The sewing machine's arm needs a plate for the machine's name, on the side that faces the operator's right.

- The arm is painted cast iron. Its flank has a flat area 115 mm long and 45 mm high between two plugs, one in front and one below, the pillar and the rounded top edge.
- The casting behind it is hollow and holds oil mist, so it must not be drilled.
- Sleeves and webbing brush along the arm. Nothing may catch.
- The plate is wiped with oily rags and must not rust.
- 200 a year.

Because the arm must not be drilled, the plate is glued on, and a flat back with no holes gives the glue its full area. It measures 106 x 18 mm and fits the flat area with room to place it by eye.

Aluminium 5052 does not rust and takes anodising, which stands up to oily rags. The sheet is 1 mm thick: stiff enough to stay flat, yet low enough that little stands out from the arm. Corners of 4 mm radius leave no points for sleeves and webbing to catch on.

The front edge stands 1 mm out from the arm. Left square and sharp, as the laser cuts it, it would catch webbing. So it is rounded to 0.5 mm all round, after cutting and before anodising.

For 200 a year the outline is laser cut, with no tool to pay for. The front stays plain for the name.

CAD program (FreeCAD, mm):

```python
"""Name plate."""

import FreeCAD as App
import Part
from FreeCAD import Vector

ARM_ROWS = [(100, 28, 204, 326), (130, 35, 213, 326), (160, 44, 217, 326), (190, 48, 217, 326), (220, 49, 216, 326), (250, 49, 215, 326),
            (280, 49, 214, 326), (310, 49, 212, 326), (340, 49, 209, 326), (370, 49, 203, 326), (400, 49, 189, 326), (440, 49, 150, 326)]
ARM_HALF = ARM_ROWS[-1][1]

plate = Part.makeBox(1, 404 - 298, 288 - 270, Vector(ARM_HALF, 298, 270))
plate = plate.makeFillet(4, [e for e in plate.Edges if e.BoundBox.XLength > 0.5])
front = [e for e in plate.Edges if e.CenterOfMass.x > ARM_HALF + 0.9]
plate = plate.makeFillet(0.5, front)  # sleeves and webbing brush over the front edge

result = plate
Part.show(result)
```
